- Frame of a robot hand, the same for left and right.
- Datum: wrist centre; x to the back of the hand, z up the arm.
- Wrist pivot along x: 3 mm pin in two flanged bushes, 4.5 across, seats 12 apart.
- Two actuator links, 6 mm wide, on 3 mm pins along x at (14, ±18, −5); each pushes or pulls 1 kN at peak.
- Five finger servos lie against x 8. M2 threads: y ±28.5 at z −71, −55; y ±9.5 at z −75, −59; y ±8 at z −33.5.
- Thumb pivot: 3 mm pin along z at y 24 or −24, below z −21. Servo leads come down from the wrist.
- Glove clamp: seats at x 15.8, y ±19, z −66, for M3 screws.
- 7.5 kg hangs at z −80.
- 20 hands a year.

Wrist pivot, actuator pins and servos must keep their places under 1 kN, so the hand gets one solid frame, milled from 7075 in three set-ups and anodised.

A 4 mm back plate, 66 mm wide, takes all the servos by countersunk screws. A 6 mm deck across its top carries two lugs for the wrist pivot and a fork for each actuator link. When both actuators push, each lug takes 1 kN on (10 − 4.5) × 5 mm, or 36 MPa. In a fork, the pin bears on two cheeks of 2.95 mm with 56 MPa.

The deck has a thumb pin seat on either side and two 6 mm holes for leads. With the mirrored servo holes, this lets one part serve both hands. Two round pads rise from the plate to the glove clamp's seats, tapped right through.

The part in CadQuery (millimetres):

```python
"""Palm. From the wrist; the back of the hand lies toward +x."""

import math
import cadquery as cq

CLEARANCE = {2: 2.4, 2.5: 2.9, 3: 3.4, 4: 4.5, 5: 5.5, 6: 6.6}  # ISO 273 medium
DOWEL_PRESS = 0.01

CROSS_GAP, CROSS_LUG, CROSS_BORE = 12, 5, 4.5  # a pin-and-block universal joint
WRIST_LINK, CLEVIS_PIN, SIDE_PLAY = (6, 5), (3, 12), 0.1  # a square link with two crossed pins joins each servo's clevis to the palm: across, between its pins
WRIST_LOW = [(14, y, -WRIST_LINK[1]) for y in (-18, 18)]  # the pins in the palm, from the wrist
PALM_TOP, PALM_PLATE = (-21, -15), 4
SERVO, SERVO_HOLES = (16, 11, 38), (16, 32)  # finger servo: thick, wide, long from its output; its tapped holes
KNUCKLES = [(-28.5, -87), (-9.5, -91), (9.5, -91), (28.5, -87)]
SWING_SERVO = (0, -24, -33.5)
CLAMP = (10, 2)


def belt(work, *wheels):
    """An outline drawn counter-clockwise round circles (x, y, r); a negative r is a hollow, 0 a sharp corner."""
    runs = []
    for (x0, y0, r0), (x1, y1, r1) in zip(wheels, wheels[1:] + wheels[:1]):
        turn = math.atan2(y1 - y0, x1 - x0) - math.acos((r0 - r1) / math.hypot(x1 - x0, y1 - y0))
        u, v = math.cos(turn), math.sin(turn)
        runs.append(((x0 + r0 * u, y0 + r0 * v), (x1 + r1 * u, y1 + r1 * v)))
    work = work.moveTo(*runs[0][0])
    for (_, b), (c, _) in zip(runs, runs[1:] + runs[:1]):
        work = work.lineTo(*b)
        if math.dist(b, c) > 1e-4:
            work = work.tangentArcPoint(c, relative=False)
    return work.close()


def lug(r, y, z, start, end):
    """A lug that stands on the palm's top, rounded about a pin along x."""
    return (
        cq.Workplane("YZ", origin=(start, y, 0))
        .moveTo(-r, PALM_TOP[1])
        .lineTo(r, PALM_TOP[1])
        .lineTo(r, z)
        .threePointArc((0, z + r), (-r, z))
        .close()
        .extrude(end - start)
    )


def across(x):
    """The plane across x at a height."""
    return cq.Workplane("YZ", origin=(x, 0, 0))


def dowel_seat(d):
    """The reamer for a pressed dowel; none is under 2 mm."""
    return max(round(d - DOWEL_PRESS, 2), 2)


GLOVE_PADS = [(15.8, y, -66) for y in (-19, 19)]


def servo_screws():
    return [(y, z + h) for y, z in KNUCKLES for h in SERVO_HOLES] + [(SWING_SERVO[1] + h, SWING_SERVO[2]) for h in SERVO_HOLES]


x0, x1 = SERVO[0] / 2, SERVO[0] / 2 + PALM_PLATE

# the plate on the back of the hand
side = [(29, -76, 4), (29, -44, 4), (22.2, PALM_TOP[0] - 2, -2), (22.8, PALM_TOP[0] + 0.1, 0)]
palm = belt(across(x0), *side, *((-x, y, r) for x, y, r in side[::-1])).extrude(PALM_PLATE)

pivot, inner = -SWING_SERVO[1], 4 - CROSS_GAP / 2 - CROSS_LUG  # of the thumb, on either hand
top = belt(
    cq.Workplane("XY", origin=(0, 0, PALM_TOP[0])),
    (19, -21, 1.5), (19, 21, 1.5), (0, pivot, 4.5), (inner, 17, 4), (inner, -17, 4), (0, -pivot, 4.5),
).extrude(PALM_TOP[1] - PALM_TOP[0])
palm = palm.union(top)

for x in (-CROSS_GAP / 2 - CROSS_LUG, CROSS_GAP / 2):
    palm = palm.union(lug(5, 0, 0, x, x + CROSS_LUG))

half, gap = CLEVIS_PIN[1] / 2, (WRIST_LINK[0] + SIDE_PLAY) / 2
for x, y, z in WRIST_LOW:  # a fork for each servo's link
    palm = palm.union(lug(3.5, y, z, x - half, x - gap))
    palm = palm.union(lug(3.5, y, z, x + gap, x + half))

pads = [(y, z) for _, y, z in GLOVE_PADS]
pad_top = GLOVE_PADS[0][0]
palm = palm.union(across(x1).pushPoints(pads).circle(CLAMP[0] / 2).extrude(pad_top - x1))

palm = (
    palm.copyWorkplane(cq.Workplane("XY", origin=(0, 0, PALM_TOP[1])))
    .pushPoints([(0, -pivot), (0, pivot)])
    .hole(dowel_seat(3))
)
palm = (
    palm.copyWorkplane(across(WRIST_LOW[0][0] + half))
    .pushPoints([(y, z) for _, y, z in WRIST_LOW])
    .hole(dowel_seat(CLEVIS_PIN[0]), 2 * half)
)
palm = palm.copyWorkplane(across(20)).pushPoints(pads).hole(3, 20 - x0)
palm = palm.copyWorkplane(across(20)).pushPoints([(0, 0)]).hole(CROSS_BORE, 40)
palm = (
    palm.copyWorkplane(cq.Workplane("XY", origin=(0, 0, PALM_TOP[1])))
    .pushPoints([(-2, -14), (-2, 14)])
    .hole(6)  # cables
)
palm = palm.copyWorkplane(across(x1)).pushPoints(servo_screws()).cskHole(CLEARANCE[2], 1.9 * 2, 90)

result = palm
```
